A bench with two drawers side by side needs an upright between them that holds up the middle of the seat and carries a slide on each face. Its place is between floor and seat, 192 mm apart, which reach 395 mm forward of the back panel and overhang its front edge by 2.5 mm; measured forward from the back panel, two 8 mm cam dowels come down from the seat at 31 and 351 mm and are caught 24 mm below it by 15 mm cams that need 13.5 mm of depth, two 5 mm screws come up through the floor at 77.5 and 317.5 mm and reach 25 mm above it, and a 25 mm square tube crosses under the seat at 302.5 mm. The slides lie 83 mm above the floor, each held by three 3.5 mm screws reaching 12 mm in, at 128 mm pitch, the foremost at either 325.5 or 341.5 mm; sitters bring down 1,500 N, some 1,100 N of it through the tube, and the yearly need is 10,000.

The cam settles the thickness. Its 13.5 mm bore leaves 4.5 mm in 18 mm board but only 1.5 mm in 15 mm board. I take 18 mm MDF, 392.5 × 192 mm, sawn, bored, routed and painted.

Two slide screws meeting in one hole would need 24 mm of board. The two slides therefore use separate sets of holes, shifted 16 mm along the slide, and all six 2.5 mm pilots go right through, so they are bored from the cam face.

The tube passes through a notch 26 mm wide and 25 mm deep, with 2.5 mm corners. Its flat bears on 21 × 18 mm: 1,100 / 378 = 2.9 MPa.

The upper edge has two 8 mm holes, 24 mm deep, that meet the cam bores. The lower edge has two 3.5 mm pilots, 27 mm deep, a little longer than the screws' reach.

CAD program (CadQuery, mm):

```python
"""Divider, lying with its cam face up at z = 0.

The back panel is at x = 197.5 and forward is -x; the floor is at y = -96 and the seat at y = 96.
"""

import cadquery as cq

DEPTH = 395
BASE_H = 125
BAY_H = 192
PANEL, DIVIDER = 15, 18
OVERHANG = 2.5  # of top and bottom, at the ends and the front
FLOOR_Z = BASE_H + PANEL
CASE_Z = FLOOR_Z + BAY_H / 2
PEG_YS = (-153.5, 166.5)
CAM_D = 15
CAM_L = 13.5
CAM_IN = 24
DOWEL_BORE_D = 8
DIVIDER_YS = (-120, 120)  # screws below; the cams above are at PEG_YS
SCREW_PILOT_D = 3.5
SCREW_PILOT_L = 27
CAMS = [(y, BAY_H / 2 - CAM_IN) for y in PEG_YS]
STIFFENER = 25
STIFFENER_Y = -105  # leaves 28 of full board between the notch and the front cam bore
NOTCH_W = STIFFENER + 1
NOTCH_R = 2.5
SLIDE_HOLE_YS = (-144, -16, 112)
SLIDE_SPARE_YS = tuple(y + 16 for y in SLIDE_HOLE_YS)  # for the slide on the face away from the cams
SLIDE_PILOT_D = 2.5
SLIDE_ALL_YS = SLIDE_HOLE_YS + SLIDE_SPARE_YS
BOX_H = 150
BOX_LIFT = 8
SLIDE_Z = FLOOR_Z + BOX_LIFT + BOX_H / 2  # height of the slides' screws
FRONT_UP = CASE_Z - SLIDE_Z


def slide_pilots(hand, ys=SLIDE_HOLE_YS):
    return [(hand * y, -FRONT_UP) for y in ys]


def notch(hand):
    """The stiffener's seat, open at the panel's upper edge."""
    return (
        cq.Workplane("XY", origin=(hand * STIFFENER_Y, BAY_H / 2, 0))
        .rect(NOTCH_W, 2 * STIFFENER)
        .extrude(-DIVIDER)
        .edges("|Z")
        .fillet(NOTCH_R)
    )


dowel_bores = (
    cq.Workplane("XZ", origin=(0, BAY_H / 2, 0))
    .pushPoints([(y, -DIVIDER / 2) for y in PEG_YS])
    .circle(DOWEL_BORE_D / 2)
    .extrude(CAM_IN)
)
screw_pilots = (
    cq.Workplane("XZ", origin=(0, -BAY_H / 2, 0))
    .pushPoints([(y, -DIVIDER / 2) for y in DIVIDER_YS])
    .circle(SCREW_PILOT_D / 2)
    .extrude(-SCREW_PILOT_L)
)

divider = (
    cq.Workplane("XY", origin=(OVERHANG / 2, 0, -DIVIDER))
    .box(DEPTH - OVERHANG, BAY_H, DIVIDER, centered=(True, True, False))
    .copyWorkplane(cq.Workplane("XY"))
    .pushPoints(CAMS)
    .hole(CAM_D, CAM_L)
    .pushPoints(slide_pilots(1, SLIDE_ALL_YS))
    .hole(SLIDE_PILOT_D)
    .cut(notch(1))
    .cut(dowel_bores)
    .cut(screw_pilots)
)

result = divider
```
